Heights here count upward from the top face of a damper's reservoir tube, which this piece closes against 5 MPa. The tube has an M46 × 1 thread 10 mm deep and a 44 mm bore below. A valve pack hangs between −10.5 and −29.7 mm on a 1/2-20 screw that reaches up to 0.75 mm; its O-ring, at −22.3 mm, needs a 34 mm bore. Above the screw turns an 11.45 mm drum, from 3.5 to 12 mm, with metering holes at 8 mm and a 5.95 mm spindle up to a knob whose underside is at 17.35 mm. The knob brings two sprung 3 mm balls at 5.35 mm radius, for six clicks 60° apart, and a 2 mm pin at 8.9 mm radius, reaching down to 15.2 mm, that must stop after 300°. A hose stud, M10 × 1 and 12.2 mm long, enters sideways and feeds drum and valve pack separately. 1,200 a year.

Nearly everything here is coaxial, so it starts as a turned 7075 blank. A threaded plug with an O-ring groove fits the tube, and its skirt runs to −25 mm, past the valve pack's seal.

The drum goes in from below, against a shoulder at 12 mm, so pressure seats it and can't throw it out. A 6 mm hole above takes the spindle.

The hose port lies at 8 mm, level with the drum's holes, and meets them through a 5.2 mm drilling. Two 5 mm drillings go down from the same port to the valve pack and bypass the drum. They leave about 1.3 mm of wall beside the screw's thread.

The top face, at 17.2 mm, has six 90° countersinks for the balls and a curved groove, 2.5 mm wide and deep, for the pin. The block outside is milled to 24 mm thick, with 3 mm fillets at its foot that a ball-ended or radiused cutter leaves.

The part in OpenSCAD (millimetres):

```openscad
// Adjuster housing.

$fn = 96;

EPS = 0.01;

BORE = 44;  // honed
PLUG_THREAD = 46;
MOUTH_L = 12;
PLUG_D = BORE - 0.1;
PLUG_RELIEF = 44.5;
RELIEF_W = 2;
SEAL_ROOT = 40;
SEAL_W = 3.3;
SEAL_Z = -16.7;
SKIRT_BORE = 34;
CORD_W = 2.2;
LEAD_IN = 0.6;
NECK_THREAD = 12.7;
NECK_CORE = 11.5;
SIX = [0:60:300];
PORT_THREAD = 10;
PORT_PITCH = 1;
PORT_TAP_L = 13.7;
PORT_DRILL_L = 15.2;
PORT_FACE = 23.4;
HOUSING_PORT_Z = 8;
POST_BORE = 11;
CAN_D = 49.5;
CAN_BAND_D = 51;
FLANGE_T = 1.5;
LEDGE_Z = 12;
HOUSING_H = 17.2;
HOUSING_FILLET = 3;
BLOCK_FLAT = 23.6;
BLOCK_DEPTH = 24;
LOWER_CORNER = 5;
UPPER_CORNER = 3;
BOSS_W = 15;
BOSS_BLEND = 4.2;
DETENT_R = 5.35;
NOTCH_D = 3.4;
HARDEST = -180;  // the knob's first and last click
SOFTEST = 120;
STOP_R = 8.9;
STOP_ANGLE = 180;
TRACK_W = 2.5;  // the pin's groove
TRACK_DEPTH = 2.5;
METER_BORE = NECK_CORE;
METER_TO = 12;
SPINDLE_BORE = 6;
METER_PORT = 5.2;
SKIRT_L = 25;
VALVE_FLOOR = -10.5;
FEED_D = 5;
FEED_X = 3.5;
FEED_Y = -9.5;
FEEDS = [for (side = [-1, 1]) [side * FEED_X, FEED_Y, VALVE_FLOOR]];
FEED_L = HOUSING_PORT_Z - VALVE_FLOOR;
HOUSING_TAP_L = 13.2;
LEAD_IN_L = LEAD_IN / 2 / tan(30);

// Outlines are [diameter, z] pairs
HOUSING = [
    [PLUG_D - 1.2, -SKIRT_L], [PLUG_D, 1 - SKIRT_L],
    [PLUG_D, SEAL_Z - SEAL_W / 2], [SEAL_ROOT, SEAL_Z - SEAL_W / 2],
    [SEAL_ROOT, SEAL_Z + SEAL_W / 2], [PLUG_D, SEAL_Z + SEAL_W / 2],
    [PLUG_D, 0.5 - MOUTH_L], [PLUG_THREAD, 1.5 - MOUTH_L],
    [PLUG_THREAD, -RELIEF_W], [PLUG_RELIEF, -RELIEF_W], [PLUG_RELIEF, 0],
    [CAN_BAND_D - 0.6, 0], [CAN_BAND_D, 0.3], [CAN_BAND_D, HOUSING_H]
];
HOUSING_INSIDE = [
    [SKIRT_BORE + 1, -SKIRT_L - EPS], [SKIRT_BORE + 1, -SKIRT_L],
    [SKIRT_BORE, 1 - SKIRT_L], [SKIRT_BORE, VALVE_FLOOR],
    [NECK_THREAD, VALVE_FLOOR], [NECK_THREAD, VALVE_FLOOR + HOUSING_TAP_L],
    [METER_BORE, VALVE_FLOOR + HOUSING_TAP_L], [METER_BORE, METER_TO],
    [SPINDLE_BORE + LEAD_IN, METER_TO], [SPINDLE_BORE, METER_TO + LEAD_IN_L],
    [SPINDLE_BORE, HOUSING_H + EPS]
];

BLOCK_TOP = HOUSING_H + 1;

// Revolves an outline about z.
module turned(outline) {
    rotate_extrude()
        polygon([
            [0, outline[0][1]],
            for (p = outline) if (p[0] > 0) [p[0] / 2, p[1]],
            [0, outline[len(outline) - 1][1]]
        ]);
}

// An M10 x 1 port with its O-ring seat and the passage behind it, going up from the origin.
module port() {
    drill = PORT_THREAD - PORT_PITCH;
    point_l = (drill - METER_PORT) / 2 / tan(70);
    turned([
        [POST_BORE + LEAD_IN, -EPS], [POST_BORE + LEAD_IN, 0],
        [POST_BORE, LEAD_IN_L], [POST_BORE, CORD_W],
        [PORT_THREAD, CORD_W], [PORT_THREAD, PORT_TAP_L],
        [drill, PORT_TAP_L], [drill, PORT_DRILL_L],
        [METER_PORT, PORT_DRILL_L + point_l], [METER_PORT, PORT_FACE]
    ]);
}

// The foot fillet on a floor at z, as [distance from the wall, z] points going up.
function foot(z) = [
    for (a = [0:360 / $fn:90])
        [HOUSING_FILLET * (1 - sin(a)), z + HOUSING_FILLET * (1 - cos(a))]
];

// Half the section of a wall that stands at x = half, with its foot.
module half_section(half, z) {
    polygon([
        [0, 0],
        [half + HOUSING_FILLET, 0],
        for (p = foot(z)) [half + p[0], p[1]],
        [half, BLOCK_TOP],
        [0, BLOCK_TOP]
    ]);
}

module section(half, z) {
    for (side = [0, 1])
        mirror([side, 0])
            half_section(half, z);
}

// The concave blend between the block and the +x side of the boss.
module boss_blend(z) {
    x = BOSS_W / 2 + BOSS_BLEND;
    y = BLOCK_DEPTH / 2 + BOSS_BLEND;
    difference() {
        translate([0, -y, 0])
            cube([x, y, BLOCK_TOP]);
        translate([x, -y, 0])
            rotate_extrude()
                polygon([
                    [0, z],
                    for (p = foot(z)) [BOSS_BLEND - p[0], p[1]],
                    [BOSS_BLEND, BLOCK_TOP + EPS],
                    [0, BLOCK_TOP + EPS]
                ]);
    }
}

// The valve block and its port boss, with a fillet round their foot at z.
module housing_block(corner, z) {
    boss_l = CAN_BAND_D / 2 + 1;

    // Block
    rotate([90, 0, 0])
        linear_extrude(height = BLOCK_DEPTH - 2 * corner, center = true)
            section(BLOCK_FLAT / 2 + corner, z);
    rotate([90, 0, 90])
        linear_extrude(height = BLOCK_FLAT, center = true)
            section(BLOCK_DEPTH / 2, z);
    for (x = [-1, 1], y = [-1, 1])
        translate([x * BLOCK_FLAT / 2, y * (BLOCK_DEPTH / 2 - corner), 0])
            rotate_extrude()
                half_section(corner, z);

    // Boss
    rotate([90, 0, 0])
        linear_extrude(height = boss_l)
            section(BOSS_W / 2, z);
    for (side = [0, 1])
        mirror([side, 0, 0])
            boss_blend(z);
}

// The block standing on a floor at z, with a fillet round its foot.
module housing_tier(corner, z) {
    turned([[2 * CAN_D, -SKIRT_L - EPS], [2 * CAN_D, z]]);
    housing_block(corner, z);
}

module body() {
    intersection() {
        turned(HOUSING, $fn = 192);
        housing_tier(LOWER_CORNER, FLANGE_T);
        housing_tier(UPPER_CORNER, LEDGE_Z);
    }
}

module feed() {
    turned([[FEED_D, -EPS], [FEED_D, FEED_L], [0, FEED_L + FEED_D / 2 / tan(59)]]);
}

module notch() {
    translate([DETENT_R, 0, 0])
        turned([[0, HOUSING_H - NOTCH_D / 2], [NOTCH_D + 2 * EPS, HOUSING_H + EPS]]);
}

module track() {
    first = STOP_ANGLE + HARDEST;
    last = STOP_ANGLE + SOFTEST;
    inner = STOP_R - TRACK_W / 2;
    translate([0, 0, HOUSING_H - TRACK_DEPTH]) {
        rotate([0, 0, first])
            rotate_extrude(angle = last - first)
                translate([inner, 0])
                    square([TRACK_W, TRACK_DEPTH + EPS]);
        for (a = [first, last])
            rotate([0, 0, a])
                translate([STOP_R, 0, 0])
                    cylinder(d = TRACK_W, h = TRACK_DEPTH + EPS);
    }
}

difference() {
    body();

    // The flat face of the port
    translate([0, -PORT_FACE - CAN_D / 2, 0])
        cube([2 * CAN_D, CAN_D, 2 * CAN_D], center = true);

    turned(HOUSING_INSIDE);

    translate([0, -PORT_FACE, HOUSING_PORT_Z])
        rotate([-90, 0, 0])
            port();

    for (at = FEEDS)
        translate(at)
            feed();

    for (a = SIX)
        rotate([0, 0, a])
            notch();

    track();
}
```
